Front and rear of a panning camera head are open for its drives. One design of cover must close both, 240 pieces a year, with little money for tooling.

From the centre of the frame's face:
- Face: 124 × 128 mm, M3 threads 9 mm deep at (±54, ±56) mm. A seal 1 mm thick lies between.
- Camera pods swing 3 mm outside the frame's sides, and the neck lies 1.5 mm below its underside, so the cover can't stand out past the frame.
- Inside, brackets reach 57 mm to both sides (within 48 mm of mid-height) and 59 mm down (within 30 mm of the middle), up to 14.5 mm deep from the cover's rim. Motors and leads in the middle reach 23 mm deep.
- Rain, hail and knocks, IP55, -25 to 50 °C.

Milling this bowl from solid turns most of the block into chips, and a die costs too much for 240 a year. So it is sand cast in A356 over a core, with 4 mm walls and 1.5° of draft. It is 30 mm deep, which leaves 26 mm inside for leads that need 23.

Cast walls alone would pass the brackets too closely: the inside is 58 mm to each side at the rim. After the rim is faced, the mouth is therefore milled 16 mm deep, to 58.5 mm at the sides and 60.5 mm at the bottom. That gives 1.5 mm of sure clearance and leaves at least 3 mm of wall.

Bosses in the corners carry the screws. Their heads sink into 6 mm counterbores and seat 11 mm above the rim, so an M3 × 20 reaches 8 mm into the frame. The outer top edge is rounded 28 mm, the lower one 10 mm.

The model, in CadQuery:

```python
"""Head cover. The origin is the middle of its rim, 1 mm off the frame's face; y is up, and z points away from the frame."""

import math
import cadquery as cq

HEAD_W, HEAD_Z, HEAD_TOP, HEAD_R = 124, 598, 726, 6
COVER_DEPTH = 30
COVER_TOP_R = 28
COVER_LOW_R = 10
COVER_T, COVER_DRAFT, COVER_BOSS_D, COVER_SEAT, COVER_SINK_D = 4, 1.5, 11, 11, 6
COVER_RELIEF, COVER_RELIEF_R = (58.5, 60.5, 16), 4.5  # milled into the mouth, 1.5 clear of all that it covers: to the sides, down, and deep
HEAD_H = HEAD_TOP - HEAD_Z
HEAD_SCREWS = (HEAD_W - 16, HEAD_H - 16)
CLEAR = {2: 2.4, 3: 3.4, 4: 4.5, 5: 5.5, 6: 6.6, 8: 9}


def grid(dx, dy, about=(0, 0)):
    """The corners of a rectangle, or the ends of a line if one side is 0."""
    return [(about[0] + x, about[1] + y) for x in sorted({-dx / 2, dx / 2}) for y in sorted({-dy / 2, dy / 2})]


def cover_body(inset=0, past=0):
    """The outside of a head cover, or with inset the room in it, from past below its rim."""
    lean = math.tan(math.radians(COVER_DRAFT))
    low, high = 2 * past * lean - 2 * inset, -2 * inset - 2 * (COVER_DEPTH - inset) * lean
    return (
        cq.Workplane("XY", origin=(0, 0, -past))
        .rect(HEAD_W + low, HEAD_H + low)
        .workplane(offset=COVER_DEPTH - inset + past)
        .rect(HEAD_W + high, HEAD_H + high)
        .loft()
        .faces(">Z").edges(">Y").fillet(COVER_TOP_R - inset)
        .faces(">Z").edges("<Y").fillet(COVER_LOW_R - inset)
        .faces("<X or >X").edges("not <Z").fillet(max(HEAD_R - inset, 3))
    )


def cover_room(past=0):
    """The room in a head cover, less a boss in each corner."""
    reach = COVER_BOSS_D / 2
    outline = cq.Sketch().rect(12 + reach, 12 + reach).vertices().fillet(4)
    shift = (12 - reach) / 2
    room = cover_body(COVER_T, past)
    for x, y in grid(*HEAD_SCREWS):
        boss = (
            cq.Workplane("XY", origin=(x + math.copysign(shift, x), y + math.copysign(shift, y), -past))
            .placeSketch(outline)
            .extrude(COVER_DEPTH + past, taper=-COVER_DRAFT)
        )
        # round only the edges where the boss meets the walls of the room
        old = cq.Compound.makeCompound(room.edges().vals() + boss.edges().vals())
        room = (
            room.cut(boss)
            .edges()
            .filter(lambda e: old.distance(cq.Vertex.makeVertex(*e.positionAt(0.5).toTuple())) > 1e-3)
            .fillet(2)
        )
    return room


def cover_reliefs():
    """Across the mouth between the corner bosses, and down to its bottom wall."""
    x, y = (span / 2 - COVER_BOSS_D / 2 - 0.5 for span in HEAD_SCREWS)
    return [
        cq.Workplane("XY", origin=(0, (low + high) / 2, 0))
        .box(2 * half, high - low, COVER_RELIEF[2], centered=(True, True, False))
        .edges("|Z")
        .fillet(COVER_RELIEF_R)
        for half, low, high in ((COVER_RELIEF[0], -y, y), (x, -COVER_RELIEF[1], 0))
    ]


cover = cover_body().cut(cover_room())
for relief in cover_reliefs():
    cover = cover.cut(relief)
cover = (
    cover.copyWorkplane(cq.Workplane("XY", origin=(0, 0, COVER_DEPTH)))
    .pushPoints(grid(*HEAD_SCREWS))
    .cboreHole(CLEAR[3], COVER_SINK_D, COVER_DEPTH - COVER_SEAT)
)

result = cover
```
